A table grill's loose granite plate rests on one seat at each end, so 60,000 seats are needed a year.

Datum: the seat's flat back, which lies against an upright end wall; x runs inward, y from the centreline, positive to the left as one faces the wall from inside, z up from the table.
- Stone: 232 mm wide, 14 thick, edges rounded 1.5, underside at z 86. Its end lies at x 1.5 at one end of the grill and x 2.5 at the other.
- Lead the stone in from above and leave it 1 to 2.5 mm of play at each edge. No clamping.
- Wall: 230 wide, top at z 89.5, cut down to 84.5 over at least the middle 26 mm. Screws of 3.5 mm at y ±104, z 79.5. At the end where the stone lies at x 1.5, a 1 mm sheet lies between seat and wall; from z 84.5 it bends outward over the wall, rising at 20°, and the seat must clear it.
- Heater tubes of 6.6 mm pass at y ±75, z 64, and a 1.2 mm capillary at y -55, z 73.5.
- A reflector rests at z 68, held by an M4 screw from above at y 0, x 10 or x 25 depending on the end.
- One corner may carry 60 N. Spills must drain inward. The stone reaches about 250 °C.

Every feature here can be bent out of one blank, so the seat is 0.8 mm stainless 430 from a progressive die. Stainless resists salt and fat, and thin sheet passes little heat to the wall.

Two ledges, each 69 mm wide and reaching 24 mm in from the back, carry the stone. With 60 N at the tip, the stress is 60 x 23.2 / (69 x 0.8² / 6) = 190 N/mm², below yield, though not by much when hot. The gap between them lets spills drain.

Ears flared at 20° guide the sides with about 1.2 mm of play. A stop 24 mm wide leans back 15° through the wall's cut-out and leaves 1.3 or 2.3 mm at the stone's end.

A 32 mm shelf at z 68 has both M4 holes, so one seat serves either end. Their drawn collars give 1.9 mm of thread in 0.8 mm sheet. Tubes and capillary pass through 7.6 mm holes. Cheeks turned in at both sides stiffen the web.

CAD program (CadQuery, mm):

```python
"""Plate seat. Here x runs outward, and the seat's flat back is at x -2."""

from math import radians, tan
import cadquery as cq

width = 230
stone_z = 86
chassis_t = 2
tapping_clear = 4.2
m4 = 4
upper_y, upper_z = 104, 79.5
tube_clear = 7.6
run_pitch = 50
tube_y = 1.5 * run_pitch
terminal_z = 64
seat_t, seat_z = 0.8, 57
cheek_w, cheek_slant, cheek_top = 4.5, 3.5, 83.5
ledge_from, ledge_to, ledge_w = 42, 111, 24  # spills drain between the two ledges
ear_x, ear_w, ear_y, guide_top, guide_flare = -5, 9, 117, 91.5, 20  # flared ears guide the stone's sides
stop_w, stop_z, stop_lean, guide_corner = 24, 85, 15, 2  # a leaning tab guides its end
shelf_w, shelf_x, shelf_holes, tapped_h = 32, -33, (-12, -27), 1.1  # carries the reflector; each end uses one hole
relief_w = 2
seat_x = -chassis_t - seat_t
reflector_z = 68
capillary_at = (-55, 73.5)


def rise(run, angle):
    return run * tan(radians(angle))


def pair(y, z):
    return [(-y, z), (y, z)]


def bent(workplane, points, t):
    """The section of sheet of thickness t along its middle line, with inside radius t."""
    points = [cq.Vector(*p) for p in points]
    runs = [(b - a).normalized() for a, b in zip(points, points[1:])]
    stations = [(points[0], runs[0])]
    for p, a, b in zip(points[1:-1], runs, runs[1:]):
        setback = 1.5 * t * tan(a.getAngle(b) / 2)
        stations += [(p - a * setback, a), (p + b * setback, b)]
    stations.append((points[-1], runs[-1]))

    left = [p + cq.Vector(-d.y, d.x) * (t / 2) for p, d in stations]
    right = [p - cq.Vector(-d.y, d.x) * (t / 2) for p, d in stations]
    outline = left + right[::-1]
    section = workplane.moveTo(outline[0].x, outline[0].y)
    for i, p in enumerate(outline[1:], 1):
        if i % 2 or i == len(left):  # flats and the far end
            section = section.lineTo(p.x, p.y)
        else:  # bends
            section = section.tangentArcPoint((p.x, p.y), relative=False)
    return section.close()


def punches(points, d):
    """Round holes of diameter d at (y, z) through the sheets at an end wall."""
    return cq.Workplane("YZ").pushPoints(points).circle(d / 2).extrude(6, both=True)


t = seat_t
x, z, y = seat_x + t / 2, stone_z - t / 2, (width - t) / 2
cheek_x, shelf_mid = -chassis_t - cheek_w, reflector_z - t / 2

# web and cheeks
seat = bent(
    cq.Workplane("XY", origin=(0, 0, seat_z)),
    [(cheek_x, -y), (x, -y), (x, y), (cheek_x, y)],
    t,
).extrude(cheek_top - seat_z)
slant = (
    cq.Workplane("XZ")
    .polyline([(cheek_x, seat_z), (cheek_x + cheek_slant, seat_z), (cheek_x, seat_z + cheek_slant)])
    .close()
    .extrude(width, both=True)
)
relief = cq.Workplane("XY", origin=(x, 0, seat_z)).box(
    2 * t, shelf_w + 2 * relief_w, reflector_z + relief_w - seat_z, centered=(True, True, False)
)
seat = seat.cut(slant).cut(relief)

# shelf
shelf = bent(
    cq.Workplane("XZ"), [(x, cheek_top), (x, shelf_mid), (shelf_x, shelf_mid)], t
).extrude(shelf_w / 2, both=True)
tapped = cq.Workplane("XY", origin=(0, 0, reflector_z - t - tapped_h)).pushPoints(
    [(hole_x, 0) for hole_x in shelf_holes]
)
seat = (
    seat.union(shelf)
    .union(tapped.circle((m4 + t) / 2).extrude(tapped_h, combine=False))
    .cut(tapped.circle(m4 / 2).extrude(tapped_h + t, combine=False))
)

# ledges
ledge = bent(
    cq.Workplane("XZ"), [(x, seat_z), (x, z), (-chassis_t - ledge_w, z)], t
).extrude((ledge_to - ledge_from) / 2, both=True)
for side in (-1, 1):
    seat = seat.union(ledge.translate((0, side * (ledge_from + ledge_to) / 2, 0)))

# ears
ear = bent(
    cq.Workplane("YZ", origin=(ear_x - ear_w, 0, 0)),
    [(ledge_to, z), (ear_y, z), (ear_y + rise(guide_top - z, guide_flare), guide_top)],
    t,
).extrude(ear_w)
seat = seat.union(ear).union(ear.mirror("XZ"))

# stop
stop = bent(
    cq.Workplane("XZ"),
    [(x, cheek_top), (x, stop_z), (x + rise(guide_top - stop_z, stop_lean), guide_top)],
    t,
).extrude(stop_w / 2, both=True)
seat = seat.union(stop)

seat = (
    seat.edges()
    .filter(lambda e: e.Center().z > guide_top - t and e.Length() < 2 * t)
    .fillet(guide_corner)
)
seat = seat.cut(punches(pair(upper_y, upper_z), tapping_clear))
seat = seat.cut(punches(pair(tube_y, terminal_z) + [capillary_at], tube_clear))

result = seat
```
